Design the flange along one long side of a transformer tank's mouth; the cover is bolted down on it. Datum: middle of its inner top edge, x along the side, y outward, z up.

- Ten M10 bolts at 106 mm pitch, on y = 28. The outer two, at x = ±477, stand on the corners shared with the end flanges.
- The mouth's inner corners are at x = ±449, y = 0.
- On top lie a gasket from y = 6 to 41 and a 6 mm stop bar from y = 44 to 50.
- A thin fin wall has its inner face at y = 6 and its top edge at z = -60. It needs at least 10 mm of overlap, oil-tight.
- A lug under the flange, 424 mm from the middle, takes 6600 N upward at y = 26. A stiffening knee inside that corner lies at z = -63 to -69.
- Outdoors, with rain.
- 1200 a year, two per tank.

A flat seat on top and an upright face for the wall make an angle section. I saw it from S235 angle, 75 x 50 x 6 mm, and drill it; no forming is needed.

The 50 mm leg lies flat and just holds the gasket, a 3 mm gap and the stop bar. The 75 mm leg hangs down. It passes 15 mm behind the fin wall, enough for the weld, and reaches below the knee.

The lug's pull acts 20 mm outside the upright leg, a twist of 6600 x 0.020 = 132 N m. Between the flange and the fin wall 54 mm of bare leg is left to weld the lug to, so the couple there is 132 / 0.054 = 2.4 kN.

Both ends are mitred at 45°, making the rim 998 mm long at its outer edge. The mitre runs through the centres of the corner bolts, so those two holes are drilled after the frame is welded. All holes are 12 mm, which leaves the M10 bolts 2 mm of play for welding errors.

CAD program (FreeCAD, mm):

```python
"""Long rim."""

import FreeCAD as App
import Part
from FreeCAD import Vector

DOWN = Vector(0, 0, -1)
CLEAR = {5: 5.5, 8: 9, 10: 12, 12: 13.5, 16: 17.5, 20: 21}
TANK_L = 910
TANK_W = 486
RIM_W = 50
RIM_H = 75
RIM_T = 6
COVER_L = TANK_L + 2 * (RIM_W - RIM_T)
BOLT_PITCH, LONG_BOLTS, END_BOLTS = 106, 10, 6
BOLT_Y = BOLT_PITCH * (END_BOLTS - 1) / 2


def outline(points):
    """A closed outline through the points."""
    return Part.Face(Part.makePolygon([*points, points[0]]))


length = COVER_L
bolts = LONG_BOLTS

# The angle section, along x
section = [(0, 0), (RIM_W, 0), (RIM_W, -RIM_T), (RIM_T, -RIM_T), (RIM_T, -RIM_H), (0, -RIM_H)]
part = outline([Vector(-length / 2, y, z) for y, z in section]).extrude(Vector(length, 0, 0))

# Mitred ends
plan = outline([
    Vector(length / 2 - RIM_W, 0, 0),
    Vector(length / 2, RIM_W, 0),
    Vector(-length / 2, RIM_W, 0),
    Vector(-length / 2 + RIM_W, 0, 0),
])
part = part.common(plan.extrude(DOWN * RIM_H))

# Bolt holes; the outermost ones lie on the mitres
y = BOLT_Y - TANK_W / 2 + RIM_T
holes = [
    Part.makeCylinder(CLEAR[10] / 2, RIM_T + 2, Vector((i - (bolts - 1) / 2) * BOLT_PITCH, y, -RIM_T - 1))
    for i in range(bolts)
]
part = part.cut(Part.makeCompound(holes)).removeSplitter()

result = part
Part.show(result)
```
